- Clamp the round cap that closes the back of a robot joint, evenly, and finish the joint's edge.
- Datum: the underside of the cap's rim, where a foam gasket of Ø118 lies.
- The cap's rim is Ø113 and 1.5 mm thick. Inside it a crown of Ø93.4 rises to 4 mm.
- Four countersunk M3 screws on a Ø106 circle, at 45° and every 90°, pass through the cap into the housing, which is Ø118.
- Stops on the cap limit how far the foam is squeezed.
- It sees spatter, knocks and a technician's screwdriver.
- 1,200 a year; taken off at each service.

What clamps the cap is also what people see and knock, so I want one ring with no separate washers. At 1,200 a year moulding pays, and flame-retardant PC-ABS suits a place near welding.

The ring is Ø118, flush with the housing, and 4 mm high, level with the cap's crown. Underneath, a step 1.5 mm deep takes the cap's rim with 0.2 mm of room all round. The skirt outside it reaches down to the gasket, so the foam is pressed right to its edge.

That leaves 2.5 mm over the rim. An M3 countersunk head is just under 1.9 mm deep, so it sits flush with plastic still below it. The outer edge has a 1.8 mm chamfer against knocks. Outside and bore lean by 0.1 mm, so the ring leaves its mould.

The model, in CadQuery:

```python
"""Large bezel."""

import math
import cadquery as cq

EDGE = 0.3
MOULD_R = 0.5
CLEAR = 3.4
SUNK_HEAD = 6.72  # ISO 10642

d = 118
bezel_bore, bezel_t, bezel_edge = 94, 2.5, 1.8
cap_d, cap_t = 113, 1.5
screw_count, screw_pcd, screw_start = 4, 106, 45


def chamfered(points):
    """The corners of a half section, (r, z) or (r, z, chamfer), with the chamfers worked in."""
    corners = []
    for before, here, after in zip([points[-1], *points], points, [*points[1:], points[0]]):
        if len(here) == 2:
            corners.append(here)
            continue
        for other in (before, after):
            share = here[2] / math.dist(here[:2], other[:2])
            corners.append((here[0] + (other[0] - here[0]) * share, here[1] + (other[1] - here[1]) * share))
    return corners


# The ring that clamps the cap on its gasket.
skirt, top = cap_d / 2 + 0.2, cap_t + bezel_t
outline = chamfered([
    (skirt + 0.05, 0),
    (d / 2, 0),
    (d / 2 - 0.1, top, bezel_edge),
    (bezel_bore / 2 + 0.1, top, EDGE),
    (bezel_bore / 2, cap_t, EDGE),
    (skirt, cap_t),
])
section = (
    cq.Sketch()
    .polygon([*outline, outline[0]])
    .vertices(cq.selectors.NearestToPointSelector((skirt, cap_t, 0)))
    .fillet(MOULD_R)
    .reset()
)

# Clearance holes and 90 degree countersinks for flush ISO 10642 screws.
result = (
    cq.Workplane("XZ")
    .placeSketch(section)
    .revolve(360, (0, 0, 0), (0, 1, 0))
    .faces(">Z")
    .workplane()
    .polarArray(screw_pcd / 2, screw_start, 360, screw_count)
    .cskHole(CLEAR, SUNK_HEAD, 90)
)
```
